The base carries a 5 kg robot arm on its pedestal and houses the drive of the turning axis; 100 are needed a year, to IP40. From that axis at the pedestal's top, which is 200 square, X to the rear, it meets four M10 at ±75/±80 and two 8 mm dowels at 0/±80; a reducer at Z 54 (pilot 85, body 115, sixteen M5 on 100 from 11.25°, a 3 mm dowel on the same circle at 22.5°); a 150×170×7 seal under a turning rim at Z 168, which a 3 mm pin at 80/56 sets to zero; a motor 60 square at X 106.7, Z 44 to 158, its sliding plate on M4 at X 106.7 and 122.7, Y ±36.5; lids at Z 10; a connector plate at X 148, 134 wide; a 70×102 hatch at X 106, Z 106, on the +Y side; a guard on M3 posts at radius 53, ±67.5° and ±135°; and two 42×20 cable ways at 81/±49. A stop's foot, 28×100×7.5, flush in the top at X 117, passes on 25 kN along Y.

The stop decides the material. Its foot presses on the end of its pocket with 25,000 / (28 × 7.5) = 119 MPa in a sudden blow, so I want a metal that stretches before it cracks: ductile iron, sand cast round one core and then milled.

A round drum with walls of 6.5 to 7.8 mm surrounds the reducer, and a box 136 wide behind it houses the motor. A deck at Z 44, 10 mm thick under the reducer and 12 mm round the motor, carries both and parts the belt room below from the motor room above. The motor's window is open to the rear, and leaves its plate 3 mm to slide.

The box's roof is only 7 mm thick, less than the foot's pocket is deep. Two bosses under the pocket's ends leave 9 mm below it, take the screws, and run forward into the collar round the seal, which carries the blow into the drum.

The box's underside is milled flat at Z 10, level with the lids' seats, and the lid behind the pedestal can be reached with the arm in place.

The part in build123d (millimetres):

```python
"""Base."""

import functools
import math
from collections import namedtuple
from build123d import *

STOCK, CORE_R = 2, 2.5  # on the machined faces of castings; on the edges of their cores
LEAD_IN = 0.5  # chamfer on pilots and seats
EDGE_BREAK = 0.5  # chamfer on the cut edges that a hand meets
SLIP = 0.02
IRON_PRESS = 0.008  # the lighter press of a dowel in iron, which gives less than aluminium
DOWEL = (3, 8)
ZERO_PIN_D = 3
ZERO_PIN_DEPTH = 5
PITCH = {3: 0.5, 4: 0.7, 5: 0.8, 6: 1.0, 10: 1.5}
CLEAR = {3: 3.4, 4: 4.5, 5: 5.5, 6: 6.6, 10: 11}
Gear = namedtuple("Gear", "size ring ring_h body body_h pilot ring_pcd body_pcd ring_count body_count stagger screw shaft bore key shoulder tip grams")
GEAR1 = Gear(32, 142, 24, 115, 18, 85, 132, 100, 12, 16, 0.5, 5, 45, 36, 5, -25, -48.5, 4400)
GEAR2 = Gear(25, 110, 18, 90, 14, 60, 102, 77, 12, 16, 0, 4, 14, 0, 5, 23, 37.5, 2100)
GEAR3 = Gear(20, 90, 16, 75, 12, 50, 84, 62, 12, 16, 0, 3, 10, 0, 3, 20, 34.5, 1300)
GEAR4 = Gear(17, 80, 14, 64, 10, 45, 74, 54, 12, 16, 0, 3, 25, 19, 3, -20.5, -36, 800)
GEAR5 = Gear(14, 70, 12, 54, 9, 36, 64, 44, 8, 8, 0, 3, 6, 0, 2, 16, 24, 550)
Motor = namedtuple("Motor", "frame length cap flange pilot pcd count screw shaft reach key grams")
MOTOR_400 = Motor(60, 114, 24, 7, 50, 70, 4, 5, 14, 30, 5, 1600)
MOTOR_100 = Motor(40, 95, 18, 5, 30, 46, 2, 4, 8, 25, 3, 640)
SEAL1 = (150, 170, 7)
Tooth = namedtuple("Tooth", "pitch cord depth groove tip back width flange rise hub set_screw")
HTD5 = Tooth(5, 0.57, 2.2, 1.6, 0.7, 1.6, 12, 1.5, 3, 9, (4, 5))
HTD3 = Tooth(3, 0.38, 1.2, 0.9, 0.45, 1.1, 6, 1.5, 2, 7, (3, 4))
Pulley = namedtuple("Pulley", "tooth teeth bore key hub")
PINION_400 = Pulley(HTD5, 24, MOTOR_400.shaft, MOTOR_400.key, 30)
PINION_100 = Pulley(HTD3, 24, MOTOR_100.shaft, MOTOR_100.key, 19)
PINION5 = PINION_100._replace(teeth=30)
WHEEL1 = Pulley(HTD5, 40, GEAR1.shaft, GEAR1.key, 60)
WHEEL2 = Pulley(HTD5, 24, GEAR2.shaft, GEAR2.key, 0)
WHEEL3 = Pulley(HTD5, 24, GEAR3.shaft, GEAR3.key, 0)
WHEEL4 = Pulley(HTD3, 40, GEAR4.shaft, GEAR4.key, 36)
WHEEL5 = Pulley(HTD3, 22, GEAR5.shaft, GEAR5.key, 0)
BELTS = {1: (PINION_400, WHEEL1, 375), 2: (PINION_400, WHEEL2, 355), 3: (PINION_400, WHEEL3, 440), 4: (PINION_100, WHEEL4, 210), 5: (PINION5, WHEEL5, 396)}
Plate = namedtuple("Plate", "length width corner slot_x slot_y screw rows")
PLATE_400 = Plate(62, 84, 8, 16, 36.5, 4, (1, 0, -1))
PLATE_TRAVEL = 3
MOTOR_ROOM, WINDOW_R = 1.5, 5.5  # a motor's window is milled with its pad, and leaves that room on its sides over the whole travel


def pitch_d(pulley):
    return pulley.teeth * pulley.tooth.pitch / math.pi


def centres(axis):
    """The distance between the two pulleys that a stock belt gives."""
    pinion, wheel, length = BELTS[axis]
    run = length - math.pi * (pitch_d(pinion) + pitch_d(wheel)) / 2
    return round((run + math.sqrt(run**2 - 2 * (pitch_d(wheel) - pitch_d(pinion)) ** 2)) / 4, 1)


def polar(radius, angle, centre=(0, 0)):
    return (centre[0] + radius * math.cos(math.radians(angle)), centre[1] + radius * math.sin(math.radians(angle)))


def circle_of(pcd, count, start=0, centre=(0, 0)):
    return [polar(pcd / 2, start + 360 * k / count, centre) for k in range(count)]


def corners(x, y, centre=(0, 0)):
    return [(centre[0] + i * x, centre[1] + j * y) for i, j in ((1, 1), (-1, 1), (-1, -1), (1, -1))]


def rounded_box(x0, x1, y0, y1, r):
    """The four corner circles of a rectangle."""
    return [(x1 - r, y1 - r, r), (x0 + r, y1 - r, r), (x0 + r, y0 + r, r), (x1 - r, y0 + r, r)]


def box_about(centre, length, width, r):
    return rounded_box(centre[0] - length / 2, centre[0] + length / 2, centre[1] - width / 2, centre[1] + width / 2, r)


def motor_window(motor, centre, upright=False):
    """The plate slides along X, or along Y if upright."""
    across = motor.frame + 2 * MOTOR_ROOM
    return box_about(centre, across + PLATE_TRAVEL * (not upright), across + PLATE_TRAVEL * upright, WINDOW_R)


def body_spots(gear, centre=(0, 0)):
    return circle_of(gear.body_pcd, gear.body_count, gear.stagger * 360 / gear.body_count, centre)


def plate_spots(plate, rows=(1, -1)):
    return [(row * plate.slot_x, side * plate.slot_y) for row in rows for side in (1, -1)]


def dowel_spots(gear, centre=(0, 0)):
    return [polar(gear.body_pcd / 2, (gear.stagger + 0.5) * 360 / gear.body_count, centre)]


BASE_BOLTS = corners(75, 80)
BASE_DOWELS = [(0, 80), (0, -80)]
BASE_DOWEL = (8, 20)
BASE_H, BASE_R_LOW, BASE_R_TOP, BASE_WALL = 167, 91, 95, 7
FOOT_HALF, FOOT_H, FOOT_CHAMFER = 95, 12, 11
BOLT_SEATS, BOLT_SEAT_D, BOLT_SEAT_H = corners(79, 109), 80, 6
BOX_X, BOX_HALF, BOX_Z, BOX_CEILING = 148, 68, 10, 160
BOX_WALL, FLOOR_TOP, DECK_LOW, DECK_TOP, COLLAR_Z, COLLAR_BORE, DECK_SEAT_D = 6, 18, 44, 54, 154, 162, 120
J1_MOTOR = (centres(1), 0)
J1_WINDOW = motor_window(MOTOR_400, J1_MOTOR)
J1_PLATE_ROWS = (0, -1)  # the two rear rows of slots: all four screws lie behind the pedestal, over the belt hatch
J1_PLATE_SCREWS = [(J1_MOTOR[0] - x, y) for x, y in plate_spots(PLATE_400, J1_PLATE_ROWS)]
FLOOR_RECESS = rounded_box(-66, BOX_X + 30, -64.5, 64.5, 11)
FLOOR_OPENING = rounded_box(-56, 141, -54, 54, 11)
FLOOR_SCREWS, BELT_HATCH_SCREWS = ([(x, y) for x in row for y in (-59, 59)] for row in ((-48, 85), (125,)))
CABLE_WINDOW_XY = (81, 49)
CABLE_WINDOW = (42, 20, 5)
CABLE_WINDOW_SPOTS = [(CABLE_WINDOW_XY[0], side * CABLE_WINDOW_XY[1]) for side in (1, -1)]
GUARD_POST_R = 53
GUARD_POST_ANGLES = (67.5, 135)
GUARD_POSTS = [polar(GUARD_POST_R, side * angle) for angle in GUARD_POST_ANGLES for side in (1, -1)]
REAR_OPENING, DECK_EDGE = rounded_box(-59, 59, 36, 152, 5), BASE_WALL + 3  # the deck ends that far inside the rear face
REAR_SCREWS = [(x, y) for x in (-48, 0, 48) for y in (26, 157)]
DECK_EARTH_SPOT, DECK_EARTH_THREAD = (-48, 50), 9  # on the deck's rear edge
OUTER_EARTH_ANGLE, OUTER_EARTH_Z = -60, 35  # the screw on the drum that takes the cell's bonding wire
STOP_X = 117  # far enough out for the pin's sleeve to clear the cast corners of the turret's cheeks
STOP_FOOT = (28, 100, 6.5)
STOP_FOOT_T = 7.5
STOP_SCREWS = [(0, 41), (0, -41)]
STOP_POCKET = box_about((STOP_X, 0), *STOP_FOOT)
STOP_BOSS_X, STOP_BOSS_Z = STOP_X - 30, 150.5  # the bosses run forward into the collar, which takes the blow from them
STOP_BOSSES = [box_about((STOP_BOSS_X, side * 53), 98, 40, 6) for side in (1, -1)]  # under the roof, from each wall to beside the J1 motor
J1_ZERO = (80, 56)
HATCH_XZ = (106, 106)
HATCH_WINDOW = (46, 88, 3)
HATCH_SCREWS = corners(29, 36)
FLIP = Rot(180, 0, 0)
UPRIGHT = Rot(90, 0, 0)
REAR = Plane.YZ.offset(BOX_X).location
FAR_WALL = Pos(HATCH_XZ[0], BOX_HALF, HATCH_XZ[1]) * UPRIGHT * Rot(0, 0, 180)
DRUM_LEAN = math.atan2(BASE_R_TOP - BASE_R_LOW, BASE_H + STOCK - FOOT_H)
ON_DRUM = Rot(0, 0, OUTER_EARTH_ANGLE) * Pos(BASE_R_LOW + (OUTER_EARTH_Z - FOOT_H) * math.tan(DRUM_LEAN), 0, OUTER_EARTH_Z) * Rot(0, 90 + math.degrees(DRUM_LEAN), 0)


def outline(circles, grow=0.0, z=0.0):
    """The closed line of arcs and tangents that runs anticlockwise round a chain of circles."""
    discs = [(Vector(x, y, z), r + grow) for x, y, r in circles]
    pairs = list(zip(discs, discs[1:] + discs[:1]))
    normals = [math.atan2((b - a).Y, (b - a).X) - math.acos((p - q) / (b - a).length) for (a, p), (b, q) in pairs]
    way, edges = lambda angle: Vector(math.cos(angle), math.sin(angle)), []
    for ((a, p), (b, q)), before, after in zip(pairs, normals[-1:] + normals, normals):
        sweep = (after - before) % math.tau if p > 0 else -((before - after) % math.tau)
        edges.append(Edge.make_three_point_arc(a + way(before) * p, a + way(before + sweep / 2) * p, a + way(after) * p))
        edges.append(Edge.make_line(a + way(after) * p, b + way(after) * q))
    return Wire(edges)


def prism(circles, z0, z1, grow=0.0):
    return Solid.extrude(Face(outline(circles, grow, z0)), (0, 0, z1 - z0))


def disc(d, z0, z1, centre=(0, 0)):
    return Solid.make_cylinder(d / 2, abs(z1 - z0), Plane(origin=(*centre, min(z0, z1))))


def slab(x=(-600, 600), y=(-600, 600), z=(-600, 600)):
    return Solid.make_box(x[1] - x[0], y[1] - y[0], z[1] - z[0], Plane(origin=(x[0], y[0], z[0])))


def turned(profile):
    return Solid.revolve(Face(Wire.make_polygon([(r, 0, z) for r, z in profile])), 360, Axis.Z)


def eased(core):
    """A core with its edges rounded, which leaves fillets in the casting."""
    return core.solid().fillet(CORE_R, core.edges())


def holes(spots, d, top, depth, at=Location()):
    """Plain holes from the level top downward."""
    return [disc(d, top - depth, top, spot).moved(at) for spot in spots]


def tapped(spots, d, top, depth, at=Location()):
    """Blind tapped holes from the level top downward; the drill goes three pitches deeper."""
    core, floor = (d - PITCH[d]) / 2, top - depth - 3 * PITCH[d]
    hole = turned([(0, top), (d / 2, top), (d / 2, top - depth), (core, top - depth), (core, floor), (0, floor)])
    return [hole.moved(at * Pos(*spot)) for spot in spots]


def seat(d, top, floor, centre=(0, 0), at=Location()):
    """A round seat with a lead-in."""
    r = d / 2
    return turned([(0, top + 1), (r + LEAD_IN, top + 1), (r + LEAD_IN, top), (r, top - LEAD_IN), (r, floor), (0, floor)]).moved(at * Pos(*centre))


def rim_at(part, axis, level):
    """The outer edges of the flat faces that lie across an axis at a level."""
    return ShapeList(edge for face in part.faces().filter_by(axis).filter_by_position(axis, level - 0.01, level + 0.01) for edge in face.outer_wire().edges())


@functools.cache
def base_skin():
    lean = math.tan(math.radians(1.2))
    with BuildPart() as skin:
        with BuildSketch(Plane.XZ):  # foot
            with Locations((0, FOOT_H / 2)):
                Rectangle(2 * FOOT_HALF * (1 + lean), FOOT_H + 2 * STOCK + 2 * FOOT_HALF * lean)
        extrude(amount=FOOT_HALF, both=True, taper=1.2)
        with BuildSketch(Plane.XY):
            Rectangle(*2 * [(2 * FOOT_HALF - FOOT_CHAMFER) * math.sqrt(2)], rotation=45)
        extrude(amount=3 * FOOT_H, both=True, mode=Mode.INTERSECT)
        with BuildSketch(Plane.XZ):  # drum
            Polygon((0, FOOT_H), (BASE_R_LOW, FOOT_H), (BASE_R_TOP, BASE_H + STOCK), (0, BASE_H + STOCK), align=None)
        revolve(axis=Axis.Z)
        with BuildSketch(Plane.XZ):  # rear box
            with Locations((0, (BOX_Z + BASE_H) / 2)):
                Rectangle(BOX_X + STOCK + BOX_HALF * lean, BASE_H - BOX_Z + 2 * (STOCK + BOX_HALF * lean), align=(Align.MIN, Align.CENTER))
        extrude(amount=BOX_HALF, both=True, taper=1.2)
    return skin.part


@functools.cache
def base_room():
    """Belt room under the deck, motor and neck room above it"""
    low, top, inside = BASE_R_LOW - BASE_WALL, BASE_R_TOP - BASE_WALL, BOX_X - BASE_WALL
    pilot, collar, under, over = GEAR1.pilot / 2 - STOCK, COLLAR_BORE / 2 - STOCK, DECK_LOW - STOCK, DECK_TOP + STOCK
    box = rounded_box(30, inside, BOX_WALL - BOX_HALF, BOX_HALF - BOX_WALL, 4)
    with BuildPart() as room:
        with BuildSketch(Plane.XY.offset(FLOOR_TOP)):
            Circle(low)
            add(Face(outline(box)))
        extrude(amount=under - FLOOR_TOP)
        fillet(room.edges().filter_by(Plane.XY), CORE_R)
        with BuildSketch(Plane.XZ):
            Polygon((0, under), (pilot, under), (pilot, over), (low + 1, over), (top, COLLAR_Z - 6), (collar, COLLAR_Z), (collar, BASE_H + 8), (0, BASE_H + 8), align=None)
        revolve(axis=Axis.Z)
        add(eased(prism(box, over, BOX_CEILING)).cut(*[eased(prism(boss, STOP_BOSS_Z, BASE_H)) for boss in STOP_BOSSES]))
        add([prism(FLOOR_OPENING, 0, FLOOR_TOP + 1, -STOCK), prism(FLOOR_RECESS, -10, BOX_Z - STOCK, -STOCK) & slab(x=(-600, BOX_X + 8))])
        slot = [(BOX_X + 4 if x > J1_MOTOR[0] else x, y, r - STOCK) for x, y, r in J1_WINDOW]  # open to the rear
        add([prism(window, under - 1, over + 1) for window in (*[box_about(spot, *CABLE_WINDOW) for spot in CABLE_WINDOW_SPOTS], slot)])
        add([prism(REAR_OPENING, -DECK_EDGE, 8).moved(REAR), prism(box_about((0, 0), *HATCH_WINDOW), -4, BOX_WALL + 1).moved(FAR_WALL)])
    return room.part


with BuildPart() as base:
    add(base_skin())
    add(base_room(), mode=Mode.SUBTRACT)
    add([slab(z=(-50, 0)), slab(z=(BASE_H, 300)), slab(x=(BOX_X, 300))], mode=Mode.SUBTRACT)  # faced: foot, top, rear
    add([prism(FLOOR_RECESS, -1, BOX_Z), slab(x=(FOOT_HALF + 2, 300), z=(-1, BOX_Z)), prism(FLOOR_OPENING, 0, DECK_LOW), prism(J1_WINDOW, DECK_LOW - 1, DECK_TOP + STOCK + 1)], mode=Mode.SUBTRACT)
    add(holes(BOLT_SEATS, BOLT_SEAT_D, FOOT_H + BOLT_SEAT_H, BOLT_SEAT_H), mode=Mode.SUBTRACT)
    under_box = rim_at(base, Axis.Z, BOX_Z).filter_by(lambda edge: abs(edge.center().Y) > BOX_HALF - 0.1)
    chamfer({*rim_at(base, Axis.Z, BASE_H), *rim_at(base, Axis.X, BOX_X), *under_box, *rim_at(base, Axis.Z, FOOT_H).filter_by(GeomType.LINE)}, EDGE_BREAK)
    add([seat(SEAL1[1], BASE_H, BASE_H - SEAL1[2]), disc(COLLAR_BORE, COLLAR_Z - 4, BASE_H), disc(DECK_SEAT_D, DECK_TOP, DECK_TOP + 5), seat(GEAR1.pilot, DECK_TOP, DECK_LOW - 1)], mode=Mode.SUBTRACT)
    add(holes(BASE_BOLTS, CLEAR[10], FOOT_H, FOOT_H) + holes(body_spots(GEAR1), CLEAR[GEAR1.screw], DECK_TOP, DECK_TOP - DECK_LOW), mode=Mode.SUBTRACT)
    add(holes(J1_PLATE_SCREWS, PLATE_400.screw, DECK_TOP + STOCK, DECK_TOP + STOCK - DECK_LOW) + holes(GUARD_POSTS, 3, DECK_TOP, DECK_TOP - DECK_LOW), mode=Mode.SUBTRACT)
    add(holes(BASE_DOWELS, BASE_DOWEL[0] + SLIP, 0, BASE_DOWEL[1] / 2, FLIP) + holes(dowel_spots(GEAR1), DOWEL[0] - IRON_PRESS, DECK_TOP, DECK_TOP - DECK_LOW), mode=Mode.SUBTRACT)
    add(holes([J1_ZERO], ZERO_PIN_D, BASE_H, ZERO_PIN_DEPTH) + tapped([DECK_EARTH_SPOT], 4, -DECK_EDGE, DECK_EARTH_THREAD, REAR), mode=Mode.SUBTRACT)
    add(holes(FLOOR_SCREWS + BELT_HATCH_SCREWS, 4, FLOOR_TOP + 1, FLOOR_TOP + 1 - BOX_Z), mode=Mode.SUBTRACT)
    add([prism(STOP_POCKET, BASE_H - STOP_FOOT_T, BASE_H + 1), *holes(STOP_SCREWS, 6, BASE_H, BASE_H - STOP_BOSS_Z, Pos(STOP_X, 0))], mode=Mode.SUBTRACT)
    add(holes(REAR_SCREWS, 4, 0, BASE_WALL + 1, REAR) + holes(HATCH_SCREWS, 4, BOX_WALL + 1, BOX_WALL + 1, FAR_WALL) + holes([(0, 0)], 4, 1, BASE_WALL + 3, ON_DRUM), mode=Mode.SUBTRACT)

result = base.part
```
